We need a carrier for the control electronics in a mower's rear box, 300 a year. It is welded to the box floor. The free floor is 271 mm wide, between a battery strap and the rubber seal round a motor, and 285 mm from front to rear.

Fixing points in mm from the carrier's centre (x across, y to the rear):

- M4 screws, 8 mm long, through 3 mm feet: x -38 at y -111, 7; x 88 at y -109, -47, 70, 114; x 105 at y -31, 55; x 66 at y -27, 51; x 20 at y 49, 115.
- Circuit board on four M3 standoffs: x -120 and -20, y 28 and 114.

The units weigh 2.3 kg; allow 10 g of shaking. Once the carrier is welded in, nobody can reach beneath it with a spanner.

With no access from below, every thread must be fixed in the sheet. I use 2.28 mm DC01, laser-cut and folded, with pressed-in nuts. Twelve 5.4 mm holes take the M4 nuts and four 4.2 mm holes take the standoffs. Nuts and standoffs go in before the carrier is placed in the box.

The shape is a shallow channel, 268 mm wide, 250 mm long and 18 mm high. Its two folded sides stand on the floor and are welded there. They also stiffen the top against shaking: 2.3 kg at 10 g is only 230 N. The 268 mm width leaves just under 3 mm to share between the strap and the seal. Two weld beads, each about 2 mm wide, do not fit in that, so each side is welded from outside only over the last 30 mm at either end. The strap and the seal both stop at least 45 mm short of the carrier's ends.

Under the top there are 15.7 mm free. The screws reach 2.7 mm below the sheet, so they cannot touch the floor. The outermost screw is 10 mm from an edge. The sheet is powder coated with the nuts' threads masked.

CAD program (build123d, mm):

```python
"""Shelf."""

import math
from functools import cache
from build123d import *

SIDES = (1, -1)
Z = Vector(0, 0, 1)
UP_FROM = (Align.CENTER, Align.CENTER, Align.MIN)
T_THIN = 1.21
T_SKIN = 1.52
T_SHELF = 2.28
T_DECK = 3.04
T_FOLD = 4.76
T_PLATE = 6.35
BEND_R = {T_THIN: 1.5, T_SKIN: 2, T_SHELF: 2.5, T_DECK: 3.5, T_FOLD: 5, T_PLATE: 8}
CLINCH = {4: (5.4, 7.9, 2), 6: (8.7, 11, 4)}  # self-clinching nuts: hole, body, height
SHELF = (268, 250, 18)
BOARD_AT = (-70, 71)
BOARD_HOLES = (100, 86)
UNITS = {"Track driver": ((-38, -52), (170, 104, 58), 118), "Contactor": ((88, -78), (52, 48, 72), 62), "Breaker": ((105, 12), (36, 72, 74), 86),
         "Terminal block": ((66, 12), (28, 64, 26), 78), "Lift controller": ((20, 82), (52, 52, 26), 66), "Receiver": ((88, 92), (44, 30, 15), 44)}


def rounded(points, radii, closed=False):
    """A wire through the points, each corner rounded to its radius."""
    spans = []
    for k, (p, r) in enumerate(zip(points, radii)):
        if not r:
            spans.append((p, None, p))
            continue
        a, b = (points[k - 1] - p).normalized(), (points[(k + 1) % len(points)] - p).normalized()
        half = math.radians(a.get_angle(b)) / 2
        spans.append((p + a * (r / math.tan(half)), p + (a + b).normalized() * (r / math.sin(half) - r), p + b * (r / math.tan(half))))
    edges = []
    for (start, middle, end), following in zip(spans, spans[1:] + [spans[0] if closed else None]):
        if middle is not None:
            edges.append(Edge.make_three_point_arc(start, middle, end))
        if following and (following[0] - end).length > 1e-5:
            edges.append(Edge.make_line(end, following[0]))
    return Wire(edges)


def outline(*corners):
    """A face from corners (x, y) or (x, y, radius)."""
    if sum(a[0] * b[1] - a[1] * b[0] for a, b in zip(corners, corners[1:] + corners[:1])) < 0:
        corners = corners[::-1]
    return Face(rounded([Vector(*c[:2]) for c in corners], [c[2] if len(c) > 2 else 0 for c in corners], closed=True))


def bent(t, *corners):
    """Section of a folded sheet: one face runs through the corners, the metal lies to its left. A third number is an inside radius other than the brake's."""
    points = [Vector(*c[:2]) for c in corners]
    lefts = [Z.cross(b - a).normalized() for a, b in zip(points, points[1:])]
    near, far = [], []
    for c, p, a, b in zip(corners, points, lefts[:1] + lefts, lefts + lefts[-1:]):
        q, turn, r = p + (a + b) * (t / (1 + a.dot(b))), a.cross(b).Z, c[2] if len(c) > 2 else BEND_R[t]
        near.append((p.X, p.Y, turn and r + t * (turn > 0)))
        far.append((q.X, q.Y, turn and r + t * (turn < 0)))
    return outline(*near, *far[::-1])


def bore(at, along, d, depth, mode=Mode.SUBTRACT):
    with Locations(Plane(at, z_dir=along)):
        Cylinder(d / 2, depth, align=UP_FROM, mode=mode)


def through(at, along, d, reach=60):
    bore(Vector(at) - Vector(along).normalized() * reach, along, d, 2 * reach)


def unit_screws(name):
    (x, y), _, span = UNITS[name]
    return [(x, y + s * span / 2) for s in SIDES]


@cache
def make_shelf():
    """Carries the electrics; the origin is the middle of its top"""
    half = SHELF[0] / 2
    with BuildPart() as part:
        extrude(Plane.XZ * bent(T_SHELF, (half, -SHELF[2]), (half, 0), (-half, 0), (-half, -SHELF[2])), SHELF[1] / 2, both=True)
        for x, y in (place for name in UNITS for place in unit_screws(name)):
            through((x, y, 0), Z, CLINCH[4][0], 5)
        for x, y in BOARD_SCREWS:
            through((BOARD_AT[0] + x, BOARD_AT[1] + y, 0), Z, 4.2, 5)
    return part.part


BOARD_SCREWS = [(a * BOARD_HOLES[0] / 2, b * BOARD_HOLES[1] / 2) for a in SIDES for b in SIDES]

result = make_shelf()
```
